Housing for a robot's right drive wheel and its swinging arm. Datum: floor under the robot's centre; x outward, y rearward, z up.

- Chassis floor: top at z 22; bosses for 2.9 mm screws at (102, −77.5), (104, 44.5), (141, 44.5).
- Arm: turns on a 4 mm pin along x at y −55, z 26; its eyes span x 97.8 to 146.6. Stop it raised, where its case tops out at z 55.8 over the axle (x 142), and after 26 degrees of drop, by its upright horn (x 140 to 143, y −68 to −60).
- Tyre: 70 by 24, centre (118, 0, 35).
- Spring: 12 N, from the horn to (141.6, 30, 65.3).
- Drop switch: on z 62.5, holes at (122.75, −40.3) and (129.25, −40.3). A finger beside the horn trips it.
- Motor lead leaves upward near (102, −44).
- Deck above: z 69.6, 71.6 over the tyre (x 102 to 134, y −19 to 19).
- Load: 44 N on the wheel.
- 300,000 a year.

Pivot, stops, spring and switch must keep their places to each other, so one stiff moulding in PA6-GF30 carries them all. It is an open-bottomed box with 1.9 mm side walls, 2.6 mm ends and a 2.8 mm roof, on three screwed feet.

The upper stop is a rib under the roof, straight above the axle's line, so the 44 N go up into the roof. Wheel and stop are 24 mm apart across the robot. The two side walls take that as a couple of about 21 N on the pin, or 3 MPa in a 1.9 mm wall. The pin's holes are 3.95 mm, for a press fit, and are cored by side pins.

The horn passes through a slot in the roof, whose rear end stops the drop. Spring post, switch peg and screw hole stand on the same roof, within reach from above.

The tyre is taller than the box. A hump surrounds it with 1.6 mm of room round the tread and 1 mm at each side, left open on top where the deck gives the space.

The part in CadQuery (millimetres):

```python
"""Right wheel housing. It is drawn as the left one, with x outward, and mirrored at the end: in the result outward is -x."""

import math
import cadquery as cq

WALL = 3                        # of the chassis
DRAFT = 0.7
FLOOR_Z = 19                    # underside of the chassis floor
FLOOR_TOP = FLOOR_Z + WALL
SWITCH_PEG, SWITCH_SCREW = (-3.25, 1.5), (3.25, 1.5)       # the two holes of a microswitch
WHEEL_R = 35
WHEEL_X = 118
WHEEL_W = 24
TYRE_ROOM = 1.6
ARM_X = (132, 133.5, 143.1, 144.6)     # case floor, gear room, cover
ARM_PIVOT = (-55, 26)
ARM_DROP = 26
HOUSING = (95.6, 148.8, -73, 40)
HOUSING_TOP, HUMP_TOP = 62.5, 69.7
HOUSING_SCREWS = [(102, -77.5), (104, 44.5), (141, 44.5)]
SPRING_X, SPRING_Z, HORN_Y, ANCHOR_Y = 141.6, 65.3, -60, 30
DROP_SWITCH = (126, -41.8)      # the dropped arm presses it in by 1.7
CLEAR = 3.2
SWITCH_PILOT = 1.45


def sin(a): return math.sin(math.radians(a))


def cos(a): return math.cos(math.radians(a))


def block(x0, x1, y0, y1, z0, z1):
    return cq.Workplane("XY", origin=(x0, y0, z0)).box(x1 - x0, y1 - y0, z1 - z0, centered=False)


def level(z, x=0, y=0):
    return cq.Workplane("XY", origin=(x, y, z))


def facing_down(x, y, z):
    return cq.Workplane(cq.Plane(origin=(x, y, z), xDir=(1, 0, 0), normal=(0, 0, -1)))


def walls(t, u, top):
    """The housing's outline, smaller by t in x and u in y, drawn up from the floor."""
    x0, x1, y0, y1 = HOUSING[0] + t, HOUSING[1] - t, HOUSING[2] + u, HOUSING[3] - u
    r, big = 2.5 - t, 5 - t
    return (
        level(FLOOR_TOP)
        .moveTo(x0 + r, y0)
        .lineTo(x1 - big, y0)
        .tangentArcPoint((x1, y0 + big), relative=False)
        .lineTo(x1, y1 - r)
        .tangentArcPoint((x1 - r, y1), relative=False)
        .lineTo(x0 + r, y1)
        .tangentArcPoint((x0, y1 - r), relative=False)
        .lineTo(x0, y0 + r)
        .tangentArcPoint((x0 + r, y0), relative=False)
        .close()
        .extrude(top - FLOOR_TOP, taper=0.5)
    )


def screw_lug(x, y):
    """A round lug whose sides narrow slightly towards the wall."""
    out = math.copysign(1, y)
    nx, ny = math.sqrt(1 - (0.1 / 5.4) ** 2), -out * 0.1 / 5.4
    root = y - 5.4 * out
    return (
        level(FLOOR_TOP)
        .moveTo(x - 3.6 * nx, y + 3.6 * ny)
        .threePointArc((x, y + 3.6 * out), (x + 3.6 * nx, y + 3.6 * ny))
        .lineTo(x + 3.5 * nx, root + 3.5 * ny)
        .lineTo(x - 3.5 * nx, root + 3.5 * ny)
        .close()
        .extrude(3)
    )


def wheel_disc(r):
    return cq.Workplane("YZ", origin=(90, 0, 0)).center(0, WHEEL_R).circle(r).extrude(50)


def make_left_wheel_housing():
    x0, x1, y0, y1 = HOUSING
    roof, rim = HOUSING_TOP - 2.8, ARM_X[2]
    peg = (DROP_SWITCH[0] + SWITCH_PEG[0], DROP_SWITCH[1] + SWITCH_PEG[1])
    screw = (DROP_SWITCH[0] + SWITCH_SCREW[0], DROP_SWITCH[1] + SWITCH_SCREW[1])

    body = walls(0, 0, HOUSING_TOP)
    for x, y in HOUSING_SCREWS:
        body = body.union(screw_lug(x, y))

    hump = (
        level(roof, WHEEL_X)
        .rect(WHEEL_W + 6.4, 80)
        .extrude(HUMP_TOP - roof, taper=DRAFT)
        .intersect(wheel_disc(WHEEL_R + TYRE_ROOM + 2.3))
    )
    body = body.union(hump).cut(walls(1.9, 2.6, roof))

    wheel_room = (
        level(roof - 1, WHEEL_X)
        .rect(WHEEL_W + 2.2, 80)
        .extrude(72 - (roof - 1), taper=DRAFT)
        .intersect(wheel_disc(WHEEL_R + TYRE_ROOM).union(block(90, 140, -15.6, 15.6, roof, 72)))
    )
    body = body.cut(wheel_room)

    # upper stop
    stop = facing_down(rim - 1.3, 2.5, roof).rect(2.2, 5).extrude(roof - (WHEEL_R + 20.83), taper=DRAFT)
    body = body.union(stop)

    # The horn's slot ends the drop
    horn_end = ARM_PIVOT[0] + (HORN_Y - ARM_PIVOT[0]) * cos(ARM_DROP) + (64.2 - ARM_PIVOT[1]) * sin(ARM_DROP)
    slot = block(rim - 3.5, rim + 0.5, HORN_Y - 9, horn_end, roof, HOUSING_TOP).union(
        block(DROP_SWITCH[0] - 3.2, rim, HORN_Y - 9, HORN_Y - 4.5, roof, HOUSING_TOP)
    )
    body = body.cut(slot)

    anchor = (
        level(HOUSING_TOP, SPRING_X, ANCHOR_Y + 1.75)
        .placeSketch(cq.Sketch().rect(5, 3.5).vertices().fillet(1))
        .extrude(SPRING_Z + 3 - HOUSING_TOP, taper=DRAFT)
    )
    body = body.union(anchor)
    body = body.cut(level(SPRING_Z, SPRING_X, ANCHOR_Y + 2).rect(1.2, 5).extrude(3))

    body = body.union(level(HOUSING_TOP, *peg).circle(1.92 / 2).extrude(3, taper=DRAFT))
    body = body.union(level(HOUSING_TOP - 5, *screw).circle(4.2 / 2).extrude(roof - (HOUSING_TOP - 5)))
    body = body.cut(facing_down(*screw, HOUSING_TOP).circle((SWITCH_PILOT + 0.05) / 2).extrude(5, taper=0.5))

    # the motor's lead
    body = body.cut(block(x0 + 2.6, x0 + 10, -52, -36, roof, HOUSING_TOP).edges("|Z").fillet(2))

    pivot = cq.Workplane("YZ", origin=(x0 - 1, 0, 0)).center(*ARM_PIVOT).circle(3.95 / 2).extrude(x1 - x0 + 2)
    screws = level(FLOOR_TOP).pushPoints(HOUSING_SCREWS).circle(CLEAR / 2).extrude(3)
    return body.cut(pivot).cut(screws)


left = make_left_wheel_housing()

result = left.mirror("YZ")
```
